Two lift-off table plates fill gaps in front of a shear's blade, and two of these parts under each plate keep it in place and hold up its middle. The plate is 2 mm stainless steel with its underside 28 mm above the deck; the deck is 10 mm thick and has a plain 10 mm hole for each part, 300 mm apart. Sheets pushed over the plate drag it sideways, an operator's hand may bring 800 N down on one spot, and the plate must lift off without tools. The yearly need is 240.

Each peg is a post and a locating pin in one, turned from stainless 304 bar and parted off. Stainless lets it be welded to the plate's underside, so no screw head shows where sheets slide, and it doesn't rust in its hole.

The upper part is 16 mm in diameter and 28 mm high, exactly the space between deck and plate. Its shoulder rests on the deck around the hole; 800 N on one peg presses there with 800 / 123 = 6.5 N/mm².

The pin below is 9.6 mm thick and 10 mm long. Its play of 0.4 mm in the hole lets the plate drop in even if two pegs are welded a few tenths off their 300 mm spacing, yet hardly lets it shift. The pin ends level with the deck's underside, and its tip tapers to 7 mm to find the hole, which the operator can't see under the plate.

The model, in OpenSCAD:

```openscad
// Plate peg.

$fn = 96;

TABLE_Z = 920;
DECK_Z = 890;
PLATE_T = 2;

top = TABLE_Z - PLATE_T - DECK_Z;

rotate_extrude()
    polygon([[0, -10], [3.5, -10], [4.8, -8], [4.8, 0], [8, 0], [8, top], [0, top]]);
```
